This post carries the seat and back pad of a gym press for users up to 150 kg; 300 are built a year. It leans back 30° from upright. All positions run up its axis from the foot, which stands on a level plate. At 1,280 mm its top meets a plate tilted 2° from square. A prop meets its back at 1,107 mm, and the back pad is mounted on the front at 629 and 1,169 mm and takes up to 2,000 N. A plastic rack and a steel liner, 81 and 83 mm wide inside, fit over the front and back. Two M6 screws at 92 and 336 mm pull them together through the post, and must not squeeze it. Both need flat faces.

The rack leaves 81 mm, so the post is 80 mm wide. I make it from 80 x 50 x 3 mm S235 tube, with the 50 mm depth facing the back pad's push. If the lower mount took all 2,000 N, the bending between foot and prop would be 2,000 x 629 x 478/1,107 = 543 N·m. Over 11.8 cm³ that is 46 MPa.

The ends are sawn to their plates: 30° at the foot, for the lean, and 2° at the top.

Tightening the M6 screws on a bare tube would draw its 3 mm walls in. At 92 and 336 mm a 12 mm hole therefore runs through front and back for a welded spacer sleeve, which takes the clamping. The holes are bevelled 2 mm in both walls, so that the welds can be dressed flush for the rack and liner.

The part in FreeCAD (millimetres):

```python
"""Seat post. X runs up its axis from the foot; its front is at +Y, so `front` in sleeve_seats is the post's back."""

import FreeCAD as App
import Part
from FreeCAD import Vector
from math import radians, tan

WALL, TUBE_R = 3, 6
SLIM_W = 80
WELD_BEVEL = 2
POST_RISE = 60
POST_DEEP = 50
BOW_SLOPE = 32
# box tube along X, w along Y, and its two mitres: w, h, length, start, end
SEAT_POST = (POST_DEEP, SLIM_W, 1280, POST_RISE - 90, POST_RISE + BOW_SLOPE - 90)
TIES = (92, 336)
TIE_SLEEVE = (12, 2.5, POST_DEEP)  # round tube: d, wall, length


def box_bar(w, h, length, r):
    bar = Part.makeBox(length + 2 * POST_DEEP, w, h, Vector(-POST_DEEP, -w / 2, -h / 2))
    edges = [e for e in bar.Edges if abs(e.tangentAt(e.FirstParameter).x) > 0.99]
    return bar.makeFillet(r, edges)


def tube(w, h, length, start, end):
    outer = box_bar(w, h, length, TUBE_R)
    inner = box_bar(w - 2 * WALL, h - 2 * WALL, length, TUBE_R - WALL)
    y = w / 2
    dx_start, dx_end = y * tan(radians(start)), y * tan(radians(end))
    points = [(-dx_start, -y), (length - dx_end, -y), (length + dx_end, y), (dx_start, y)]
    outline = Part.makePolygon([Vector(px, py, -h) for px, py in points + points[:1]])
    mitred = Part.Face(outline).extrude(Vector(0, 0, 2 * h))
    return outer.cut(inner).common(mitred)


def sleeve_seats(body, d, wall, length):
    """Bevelled in both walls, for a weld that is dressed flush."""
    front = (-length / 2, Vector(0, 1, 0))
    back = (length / 2, Vector(0, -1, 0))
    for y, inward in (front, back):
        for x in TIES:
            pos = Vector(x, y, 0)
            hole = Part.makeCylinder(d / 2, 2 * WALL, pos, inward)
            bevel = Part.makeCone(d / 2 + WELD_BEVEL, d / 2, WELD_BEVEL, pos, inward)
            body = body.cut(hole).cut(bevel)
    return body


result = sleeve_seats(tube(*SEAT_POST), *TIE_SLEEVE).removeSplitter()
Part.show(result)
```
